A short toothed belt in a robot's wrist runs between fixed shafts, so an idler on its back has to set the tension. This part carries the idler's bearings and makes them adjustable. Heights are from the flat seat it stands on.

- Seat: one M4 thread, in the middle of a pocket of 32 mm diameter. On the belt's side the pocket opens into the belt's room, which is 130 × 50 mm and lies open when the cover is off.
- Belt: 15 mm wide, from 5 to 20 mm up. The idler is two ball bearings of 10 × 26 × 8, side by side.
- Adjustment: at least 1 mm of belt length each way. Each millimetre of idler travel takes up 0.75 mm.
- The belt presses with up to 190 N, and the setting must hold.
- A cover closes the pocket 28.5 mm up. Adjustment is from that side, with ordinary tools.
- 600 are needed a year.

Taking up 1 mm of belt needs 1.33 mm of travel, so I put the screw's hole 1.5 mm off centre. A quarter turn either way then gives 1.1 mm. With a 4.2 mm hole this still leaves 1.4 mm of wall in the 10 mm stem that the bearings press on.

It is turned from C45. A 14 mm foot, 4.5 mm high, touches only the bearings' inner rings and lifts them to cover the belt from 4.5 to 20.5 mm. The stem ends at 23.5 mm, and the M4 head on it stays 1 mm below the cover.

Two milled flats at the top, 8 mm apart and 3 mm high, take a spanner while the screw is tightened. They end 5 mm below the cover, so the spanner reaches in across the belt's room, its handle tilted up some 10° to clear the rim. The belt can turn the part with only 190 N × 1.5 mm = 0.3 N m, which the clamped foot holds easily by friction.

CAD program (CadQuery, mm):

```python
"""Idler eccentric. Turned by its flats, it takes up 1.1 of the belt's length each way; its screw then clamps it."""

import cadquery as cq

BEARINGS = {"6000": (10, 26, 8), "6700": (10, 15, 4), "6800": (10, 19, 5), "6005": (25, 47, 12), "6805": (25, 37, 7), "6906": (30, 47, 9),
            "6810": (50, 65, 7), "6010": (50, 80, 16), "6816": (80, 100, 10)}
IDLER_THROW = 1.5
IDLER_FOOT = 4.5
IDLER_FLATS = 3
IDLER_H = IDLER_FOOT + 2 * BEARINGS["6000"][2] + IDLER_FLATS
SPACER_D = 14


def idler_eccentric_blank():
    foot = cq.Workplane("XY").circle(SPACER_D / 2).extrude(IDLER_FOOT).faces("|Z").edges().chamfer(0.3)
    journal = cq.Workplane("XY").circle(10 / 2).extrude(IDLER_H).faces(">Z").edges().chamfer(0.3)
    return foot.union(journal)


flats = (
    cq.Workplane("XY", origin=(0, 0, IDLER_H - IDLER_FLATS))
    .pushPoints([(0, -7), (0, 7)])
    .slot2D(12 + 6, 6)
    .extrude(IDLER_FLATS + 1)
)
screw_hole = cq.Workplane("XY").center(IDLER_THROW, 0).circle(4.2 / 2).extrude(IDLER_H)

eccentric = idler_eccentric_blank().cut(flats).cut(screw_hole)

result = eccentric
```
